The battery box under a drone needs two long side walls, 200 a year. Each stands between a floor and a deck 107 mm apart. Measure x from the wall's middle and z from the floor's top.

- The wall is 300 mm long. Floor and deck are 2.5 mm thick and have slots 2.2 mm wide: in the deck 22.4 mm long at x = ±55; in the floor 22.4 mm long at x = 0 and 10.4 mm long at x = ±142.
- At x = ±125 a leg socket crosses the wall. Its flange is 42 mm wide and reaches 12 mm below the deck; its barrel is 23 mm wide and reaches 44 mm below.
- At x = ±12 screw heads, 7.6 mm across, stand 2.2 mm below the deck.
- 12 mm tubes cross at x = ±125, z = 8.5. They come in from the floor's side after the wall is up.
- The battery needs some air. The wall carries no battery load.

This wall only encloses, so 2 mm phenolic laminate is enough, and it does not conduct beside the battery. A router cuts the whole outline from sheet.

Tabs 2.5 mm high stand in the slots and are trapped once deck and floor are screwed together, so the wall has no screws of its own. Tabs are 20 mm long, and 8 mm at the floor's two ends. Each has round reliefs of 1.5 mm radius at its root, since the cutter cannot leave a sharp corner.

The top edge steps round each leg socket: 44 mm wide and 16 mm deep for the flange, then 26 mm wide and 50 mm deep for the barrel. A shallow notch, 38 x 4 mm, clears the screw heads. The tubes arrive last, so their 12.4 mm slots are open at the bottom.

Two vents of 14 x 3 mm let air in. There are also three 5 mm holes along the lower half.

The model, in CadQuery:

```python
"""Side panel, drawn flat: y is the height above the floor's top, and z runs through the thickness."""

import cadquery as cq

ARM_Z = 535  # arm axes above the ground, from which each height named Z counts
LEAD_IN = 0.5
PLATE_T = 2.5
DECK_GAP = 44
LOWER_TOP = ARM_Z - DECK_GAP / 2
LOWER_Z = LOWER_TOP - PLATE_T
BLOCK_W = 36
LEG_Y = 125
FITTING_D = 23
CROSS_D = 12
CROSS_Z = 412
CROSS_BORE = CROSS_D + 0.4
WEDGE_W = 42
FLOOR_Z, PANEL_T = 401, 2
FLOOR_TOP = FLOOR_Z + PLATE_T
BOX_H = LOWER_Z - FLOOR_TOP
BOX_SIDE = (102, 150)
TAB_L = 20
TAB_RELIEF_R = 1.5
SIDE_TOP_TABS = (-55, 55)
SIDE_FLOOR_TABS = (-142, 0, 142)
SIDE_END_TAB_L = 8
SIDE_HOLES, SIDE_HOLE_Z, SIDE_HOLE_D = (-134, -34, 66), 424, 5
SIDE_VENTS, SIDE_VENT_Z, SIDE_VENT = (-86, 0), 458, (14, 3)
SIDE_LOWER_TABS = [(x, SIDE_END_TAB_L if x else TAB_L) for x in SIDE_FLOOR_TABS]


def rounded_plates(points, width, height, radius):
    """Plates of the panel's thickness with rounded corners, centred on the points."""
    return (
        cq.Workplane("XY")
        .pushPoints(points)
        .rect(width, height)
        .extrude(PANEL_T)
        .edges("|Z")
        .fillet(radius)
    )


def panel_blank(length, upper, lower):
    """A wall of the box, with tabs (x, length) that are trapped in the deck and the floor; each has a relief at its root for the cutter."""
    panel = cq.Workplane("XY").rect(length, BOX_H, centered=(True, False)).extrude(PANEL_T)
    for tabs, y in ((upper, BOX_H), (lower, 0)):
        for x, tab in tabs:
            relief_x = tab / 2 + TAB_RELIEF_R
            panel = (
                panel.union(rounded_plates([(x, y)], tab, 2 * PLATE_T, LEAD_IN))
                .pushPoints([(x - relief_x, y), (x + relief_x, y)])
                .circle(TAB_RELIEF_R)
                .cutBlind(PANEL_T)
            )
    return panel


def make_side_panel():
    legs = [(-LEG_Y, BOX_H), (LEG_Y, BOX_H)]
    return (
        panel_blank(2 * BOX_SIDE[1], [(x, TAB_L) for x in SIDE_TOP_TABS], SIDE_LOWER_TABS)
        # round the leg sockets
        .cut(rounded_plates(legs, WEDGE_W + 2, 32, 2))
        .cut(rounded_plates(legs, FITTING_D + 3, 100, 10))
        # under the side arm's screws
        .cut(rounded_plates([(0, BOX_H)], BLOCK_W + 2, 8, 2))
        # over the cross tubes
        .pushPoints([(-LEG_Y, 0), (LEG_Y, 0)])
        .slot2D(2 * (CROSS_Z - FLOOR_TOP) + CROSS_BORE, CROSS_BORE, 90)
        .cutBlind(PANEL_T)
        .pushPoints([(x, SIDE_VENT_Z - FLOOR_TOP) for x in SIDE_VENTS])
        .slot2D(*SIDE_VENT)
        .cutBlind(PANEL_T)
        .pushPoints([(x, SIDE_HOLE_Z - FLOOR_TOP) for x in SIDE_HOLES])
        .circle(SIDE_HOLE_D / 2)
        .cutBlind(PANEL_T)
    )


result = make_side_panel()
```
